A small camera sits in a ball under a drone's nose. The ball's front shell is open at the back, and this part closes it. The camera should be fixed to your part first and go in with it.

Measure from the ball's centre. The shell is a 76 mm sphere with its sides flattened to 54 mm, and its wall is 2 mm thick. It ends in a flat face 21 mm behind the centre. Two pilot holes for 2.2 x 8 mm tapping screws open in that face, 24.5 mm above and below the centre. They are 6 mm deep, in bosses 6 mm wide.

The camera's rear face is 24 mm behind the centre, 19 mm wide and 26 mm high. It has two M2 threads, 5 mm deep, 7 mm above and below the centre. It weighs 50 g with its circuit.

The ball tilts inside a yoke that is 56 mm wide, with its top 39 mm above the centre and its upper corners rounded to 15 mm, so no screw head may stand out. Rain will strike it. 100 a year.

The lid continues the sphere, so it takes the same 38 mm radius and 54 mm width and clears the yoke by 1 mm at the top and sides, and by 0.7 mm in its rounded corners. It is 17 mm deep with a 2 mm wall, sintered in PA12 and painted.

From its inside a solid block, 12 mm wide and 24 mm high, comes forward to the camera's rear face. Two M2 x 10 screws pass through 7 mm of it and enter the camera by 3 mm. At 3.5 g the camera pulls with less than 2 N, so that is ample.

The two lid screws sit on 3 mm of nylon and bite 5 mm into the shell. All four heads lie at the bottom of round wells, inside the sphere.

At top and bottom a lip reaches 2.5 mm into the shell with 0.1 mm of play. It centres the lid and covers the seam there. It is interrupted in the middle, where the shell's screw bosses stand. Its inner face is a cylinder of 27.6 mm radius about the fore-and-aft axis, which leaves 1.5 mm throughout. If it followed the sphere instead, the lip would thin from 1.9 mm at its root to 0.1 mm at its tip, which is too thin to sinter.

The lip ends 12 mm to either side of the middle. Beyond it a dry seam would be a bare butt joint, where rain could creep in to the camera. So a 1 mm bead of neutral-cure silicone goes all round the shell's face when the lid is screwed on, and a dab under each of the four screw heads, whose wells can hold water. What squeezes out is wiped flush, to clear the yoke. The bead can be cut to open the ball.

The part in CadQuery (millimetres):

```python
"""Ball lid."""

import math
import cadquery as cq

GLUE = 0.1
M2_CLEAR = 2.4
BALL_R, BALL_WALL, BALL_FLAT, LID_X = 38, 2, 27, -21
LID_SCREWS, LID_SEAT = (24.5, -24.5), LID_X - 3
CAMERA_X = (-24, 20)
CAMERA_SCREWS = (7, -7)


def across(x):
    return cq.Workplane("YZ", origin=(x, 0, 0))


def ball_body(inset=0):
    flats = cq.Workplane("XY").box(100, 2 * (BALL_FLAT - inset), 100)
    return cq.Workplane("XZ").sphere(BALL_R - inset).intersect(flats)


def make_ball_lid():
    outside = 2 * math.sqrt((BALL_R - BALL_WALL - GLUE) ** 2 - LID_X ** 2)
    lip = (
        across(LID_X)
        .circle(outside / 2)
        .circle(outside / 2 - 1.5)  # 1.5 thick from root to tip
        .extrude(2.5)
        .intersect(across(LID_X).rect(24, 100).extrude(2.5))
        .cut(across(LID_X).rect(7, 100).extrude(2.5))
    )

    room = ball_body(BALL_WALL).cut(across(-50).rect(12, 24).extrude(CAMERA_X[0] + 50))
    for z in LID_SCREWS:
        root, end = z - math.copysign(3.5, z), 2 * z
        room = room.cut(
            across(-50).center(0, (root + end) / 2).rect(24, abs(end - root)).extrude(50)
        )

    lid = (
        ball_body()
        .cut(room)
        .intersect(across(-50).rect(100, 100).extrude(LID_X + 50))
        .union(lip)
    )

    camera_screws = [(0, z) for z in CAMERA_SCREWS]
    lid_screws = [(0, z) for z in LID_SCREWS]
    for points, d, end in (
        (camera_screws, M2_CLEAR, -20),
        (camera_screws, 4.6, CAMERA_X[0] - 7),
        (lid_screws, 2.5, LID_X),
        (lid_screws, 4.8, LID_SEAT),
    ):
        lid = lid.cut(across(-50).pushPoints(points).circle(d / 2).extrude(end + 50))
    return lid


result = make_ball_lid()
```
